- Holds a rear castor above a hole in a delivery robot's floor plate, so that the robot stays low.
- Datum: the swivel axis at the plate's top face; x along the bolt pattern's long side, z up.
- Castor: 60 x 60 top plate, to sit at z 56, fixed from below by four M6 screws on a 48 mm square, turned 45° to x. Its wheel trails 20 mm behind the axis.
- Floor plate: 4 mm steel with a round opening of radius 56. M6 screws come up through it on a 160 x 22 pattern.
- A 16 mm frame post stands at (60, −53), or at (−60, −53) on the other side of the robot. One design should serve both.
- Load: 150 N with full trays, 300 N if one castor bears the whole rear. Allow 500 N for sills.
- Wet floors. 4,000 a year.

A bridge over the opening is the direct answer: one strip of 4 mm S235, laser-cut and bent to a top hat, then zinc plated. Its legs stand 128 mm apart inside, outside the 112 mm opening, and its underside lies at z 56.

All screws come from below, where no spanner reaches the other side, so M6 clinch nuts are pressed in for both patterns.

From above, the bridge is a lozenge. It is about 89 mm wide in the middle, where two of the castor's nuts sit side by side, and 40 mm at the feet. A strip of full width would pass the frame post with barely 0.5 mm to spare. The shape is the same after half a turn and when mirrored, so one piece fits both sides.

At 500 N the middle sees 500 × 132 / 4 = 16.5 N m, and the castor's trail adds up to 5. Between the nut holes 72 mm of width remain, which gives about 113 MPa, half the yield.

CAD program (FreeCAD, mm):

```python
"""Castor bracket."""

import math
import FreeCAD as App
import Part
from FreeCAD import Vector

PLATE_Z = 30
PLATE_T = 4
FLOOR_Z = PLATE_Z + PLATE_T
HAT_ANGLE = 45
HAT_SPAN, HAT_L, HAT_W, HAT_WIDE, HAT_PITCH = 128, 176, 40, 96, (160, 22)
CASTOR_H = 90  # total height, floor to plate top
CASTOR_HX = 48  # bolt holes apart, along the plate's length
CASTOR_HY = 48  # bolt holes apart, along its width
CLINCH = {4: (5.4, 7.9, 2), 6: (8.7, 11, 4)}  # clinch nuts: shank, across, high
SIDES = (1, -1)  # left, right
CORNERS = [(sx, sy) for sy in (-1, 1) for sx in SIDES]


def grid(pitch_x, pitch_y):
    return [Vector(sx * pitch_x / 2, sy * pitch_y / 2, 0) for sx, sy in CORNERS]


def rounded(corners):
    """A face through corners (u, v, radius), counter-clockwise."""
    points, arcs, edges = [Vector(c[0], c[1], 0) for c in corners], [], []
    for k, (p, corner) in enumerate(zip(points, corners)):
        a, b = (p - points[k - 1]).normalize(), (points[(k + 1) % len(points)] - p).normalize()
        turn = math.atan2(a.cross(b).z, a.dot(b))
        r = corner[2] if len(corner) > 2 else 0
        run = r * math.tan(abs(turn) / 2)
        arcs.append((p - a * run, p + (b - a).normalize() * (r / math.cos(turn / 2) - r), p + b * run))
    for k, arc in enumerate(arcs):
        edges.append(Part.LineSegment(arcs[k - 1][2], arc[0]).toShape())
        if arc[0] != arc[2]:
            edges.append(Part.Arc(*arc).toShape())
    return Part.Face(Part.Wire(edges))


def folded(path, thickness):
    """The section of a bent sheet: one face follows the path, the metal lies on its left. Inside radii are one thickness."""
    points, near, far = [Vector(x, y, 0) for x, y in path], [], []
    ways = [(q - p).normalize() for p, q in zip(points, points[1:])]
    for p, a, b in zip(points, [ways[0], *ways], [*ways, ways[-1]]):
        q, turn = p + Vector(-a.y - b.y, a.x + b.x, 0) * (thickness / (1 + a.dot(b))), a.cross(b).z
        count = 3 if abs(turn) > 1e-6 else 2
        near.append((p.x, p.y, thickness * (2 if turn > 0 else 1))[:count])
        far.append((q.x, q.y, thickness * (1 if turn > 0 else 2))[:count])
    return rounded(near + far[::-1])


def top_hat(length, span, height, thickness):
    """The section of a bridge on two feet; span and height are inside."""
    return folded([(-length / 2, 0), (-span / 2, 0), (-span / 2, height), (span / 2, height), (span / 2, 0), (length / 2, 0)], thickness)


def bore(d, points):
    """Upright holes through all."""
    return [Part.makeCylinder(d / 2, 2 * CASTOR_H, Vector(p.x, p.y, -CASTOR_H)) for p in points]


neck, end = HAT_SPAN / 2 - 2 * PLATE_T, HAT_L / 2
half = [(-end, -HAT_W / 2, 8), (-neck, -HAT_W / 2), (0, -HAT_WIDE / 2, 30), (neck, -HAT_W / 2), (end, -HAT_W / 2, 8)]

section = top_hat(HAT_L, HAT_SPAN, CASTOR_H - FLOOR_Z, PLATE_T)
section.rotate(Vector(0, 0, 0), Vector(1, 0, 0), 90)
section.translate(Vector(0, HAT_WIDE / 2, 0))
bracket = section.extrude(Vector(0, -HAT_WIDE, 0))

outline = rounded(half + [(-x, -y, *r) for x, y, *r in half])
bracket = bracket.common(outline.extrude(Vector(0, 0, CASTOR_H)))

turned = App.Rotation(Vector(0, 0, 1), HAT_ANGLE)
castor_holes = [turned.multVec(p) for p in grid(CASTOR_HX, CASTOR_HY)]
bracket = bracket.cut(bore(CLINCH[6][0], grid(*HAT_PITCH) + castor_holes))

result = bracket.removeSplitter()
Part.show(result)
```
